The open mouth of a walking toy dinosaur needs a full row of close, even upper teeth. Children will put fingers in it. One row goes into each of 60,000 toys a year.

- The row sits against the curved roof of the mouth, just inside the lip. Take x rearward along the mouth, y sideways and z out of the roof.
- Its centre line passes through (-19.2, 0), (-17.8, ±3.6), (-13.5, ±7), (-6, ±10.8), (1, ±13.2), (9.5, ±16) and (19.5, ±18.2) mm. The lip's level there is z = -0.6, -0.3, 0.5, 1.8, 0.2, -2.7 and -0.2 mm.
- It goes in from the front after the head is closed, and must not come out again.
- A finger may press on any tooth with 5 N.
- Cold water mist wets it.

Thirty separate teeth would be thirty small parts to fit and to lose, so the row is one horseshoe moulding. Soft, plasticised PVC lets a tooth bend under a finger and doesn't mind water.

The teeth are 3.1 mm across at a pitch of about 3.05 mm, so they merge at their roots and look like one close row. They stand 4.9 mm past the lip at the front and shorten to 3.7 mm at the back. Each tapers over its last 3.2 mm to a blunt end 0.6 mm across.

A strip 2.2 mm wide joins them. It is 1.4 mm thick, and its back follows the roof of the mouth, which gives glue an even seat. The teeth follow the lip's rise and fall, so its waves neither hide nor bare more of them.

CAD program (build123d, mm):

```python
"""Upper teeth. A horseshoe of close, even teeth that lies against the palate, just inside the lip."""

import math
from itertools import pairwise
from build123d import *

DRAFT = 0.7
JAW = (-84, 178)
JAW_R = 10


def toward(start, length, degrees):
    """The point at a length and an angle from another."""
    return (start[0] + length * math.cos(math.radians(degrees)), start[1] + length * math.sin(math.radians(degrees)))


def heading(start, end):
    return math.degrees(math.atan2(end[1] - start[1], end[0] - start[0]))


MOUTH = ((-150, 150, 2), (-88.5, 155, 2), (-87, 165.3, 2.3), (*JAW, -JAW_R - 0.6), (-91, 184, -7), (-99.3, 190.3, 2), (-106.7, 196.8, 5), (-112, 214.5, -10), (-146, 237.5, 2))
GUM = 2.2
TOOTH_BAND = 1.4
TEETH_AT, TEETH_SLOPE = (-113, 205), -40  # the upper teeth point square to this line
TEETH = Location((*TEETH_AT, 0), (0, 0, TEETH_SLOPE)) * Rot(90, 0, 0)
UPPER_ROW = ((-19.2, 0, -0.6), (-17.8, 3.6, -0.3), (-13.5, 7, 0.5), (-6, 10.8, 1.8), (1, 13.2, 0.2), (9.5, 16, -2.7), (19.5, 18.2, -0.2))
UPPER_TEETH = dict(count=30, d=3.1, point=3.2, front=4.9, back=3.6)  # point: the length over which a tooth tapers; front, back: its whole length there


def belt(wheels, grow=0, z=0):
    """The outline of a belt round wheels (x, y, radius), anticlockwise; a radius below 0 makes a hollow."""
    wheels = [(x, y, r + grow) for x, y, r in wheels]
    if len(wheels) == 1:
        return Wire.make_circle(wheels[0][2], Plane((*wheels[0][:2], z)))
    ways = [heading(a, b) - 90 - math.degrees(math.asin((b[2] - a[2]) / math.dist(a[:2], b[:2]))) for a, b in pairwise(wheels + wheels[:1])]
    edges = []
    for k, (wheel, after) in enumerate(pairwise(wheels + wheels[:1])):
        wrap = (ways[k] - ways[k - 1]) % 360 - (360 if wheel[2] < 0 else 0)
        edges.append(Edge.make_three_point_arc(*((*toward(wheel, wheel[2], ways[k - 1] + wrap * part), z) for part in (0, 0.5, 1))))
        edges.append(Edge.make_line((*toward(wheel, wheel[2], ways[k]), z), (*toward(after, after[2], ways[k]), z)))
    return Wire(edges)


def prism(wheels, z0, z1, grow=0, draft=DRAFT):
    """A belt's outline, true at z0 and narrowing by the draft toward z1 (widening, if the draft is below 0)."""
    return Solid.make_loft([belt(wheels, grow, z0), belt(wheels, grow - abs(z1 - z0) * math.tan(math.radians(draft)), z1)], ruled=True)


def cut(*solids):
    add(list(solids), mode=Mode.SUBTRACT)


def tooth(d, point, length, root):
    """It stands on the lip's level, with its root below."""
    with BuildPart() as fang:
        with BuildSketch(Plane.XZ):
            with BuildLine():
                Polyline((0.3, length), (0, length), (0, -root), (d / 2 + 0.04, -root), (d / 2, length - point))
                TangentArc((d / 2, length - point), (0.3, length), tangent=(-0.12, 1))
            make_face()
        revolve(axis=Axis.Z)
    return fang.part


def horseshoe(line):
    """A row's line round the whole mouth."""
    return Edge.make_spline([(x, -y, z) for x, y, z in line[:0:-1]] + list(line))


def tooth_row(line, root, count, d, point, front, back):
    """Teeth at even steps, which get shorter toward the back."""
    row, steps = horseshoe(line), [(k + 0.5) / count for k in range(count)]
    return [Pos(row @ t) * tooth(d, point, front + (back - front) * (2 * t - 1) ** 2, root) for t in steps]


def gum(line, width, ends):
    """The outline of the strip that joins the teeth of a row, from the middle of its first tooth to that of its last."""
    row, steps = horseshoe([(x, y, 0) for x, y, _ in line]), [ends + (1 - 2 * ends) * k / 40 for k in range(41)]
    outside, inside = (Edge.make_spline([row @ t + (row % t).cross(Vector(0, 0, way * width / 2)) for t in steps]) for way in (1, -1))
    return Face(Wire([outside, inside, *(Edge.make_line(outside @ t, inside @ t) for t in (0, 1))]))


def palate(grow):
    """The mouth's room, both halves of it, as the upper teeth see it: they point along +z."""
    half = prism(MOUTH, 0, 35, grow, -DRAFT)
    return TEETH.inverse() * (half + half.mirror(Plane.XY))


with BuildPart() as teeth:
    extrude(gum(UPPER_ROW, GUM, 0.5 / UPPER_TEETH["count"]), amount=8, both=True)
    cut(palate(-TOOTH_BAND))
    add(tooth_row(UPPER_ROW, 1.5, **UPPER_TEETH))
    add(palate(0), mode=Mode.INTERSECT)

result = teeth.part
```
